- A lidar hangs head down through a round hole in a robot's deck. This part holds it there and lets it be lifted out upward as one unit.
- Datum: the lidar's upright axis and the deck's top.
- Lidar: 76 mm across, 190 g, its mounting face level with the deck's top. Three M3 threads, 7 mm deep, at radius 28 mm, one of them straight ahead. Its plug socket is in the middle of that face.
- Deck: 4 mm aluminium, hole 77 mm across, M4 threads 50 mm to the left and right of the axis.
- Room above the deck: sensor brackets stand 63 mm to either side, and a driver's case 67 mm behind.
- The scan plane must stay level as the robot drives.
- One in each robot, 300 a year.

The lidar is narrower than the deck's hole, so a flat lid that spans the hole can carry it from above. The deck's own face then sets its height and keeps it level, with nothing to adjust.

I cut the lid from 4 mm aluminium sheet, 116 × 92 mm with 8 mm corners. That overlaps the hole by 19.5 mm at the sides, where the screws are, and by 7.5 mm front and back. It stays 5 mm clear of the brackets beside it. For 190 g the thickness is ample, and it keeps the lid flat.

Three 3.4 mm holes take the lidar's screws and two 4.5 mm holes the deck's. With two screws out, lid and lidar come up together. A 20 mm hole in the middle leaves room for the plug's lead and a bush round it. The lidar's face closes that hole from below, so the lips of a snap-in bush would hold the lidar off the lid: trim them flush with the lid's underside, and glue the bush in before the lidar goes on. The part has no bends, so it is finished once cut and drilled.

CAD program (CadQuery, mm):

```python
"""Lidar hatch."""

import math
import cadquery as cq

CLEAR = {3: 3.4, 4: 4.5, 5: 5.5, 6: 6.6, 8: 9}  # clearance holes, by thread


def sin(a):
    return math.sin(math.radians(a))


def cos(a):
    return math.cos(math.radians(a))


def pair(x, y=0):
    return [(x, y), (-x, y)]


def around(r, angles):
    """Places on a circle, by their angles from the front."""
    return [(r * sin(a), -r * cos(a)) for a in angles]


LIGHT_SHEET = 4
LIDAR_HOLES = around(28, (0, 120, 240))
LIDAR_HATCH, LIDAR_SCREWS = (116, 92, 8), pair(50)  # the lidar lifts out on it
SMALL_WAY = 20


def panel(width, height, r, t):
    return (
        cq.Workplane("XY")
        .rect(width, height)
        .extrude(t)
        .edges("|Z")
        .fillet(r)
    )


hatch = (
    panel(*LIDAR_HATCH, LIGHT_SHEET)
    .faces(">Z")
    .workplane(origin=(0, 0, LIGHT_SHEET))
    .hole(SMALL_WAY)
    .pushPoints(LIDAR_HOLES)
    .hole(CLEAR[3])
    .faces(">Z")
    .workplane(origin=(0, 0, LIGHT_SHEET))
    .pushPoints(LIDAR_SCREWS)
    .hole(CLEAR[4])
)

result = hatch
```
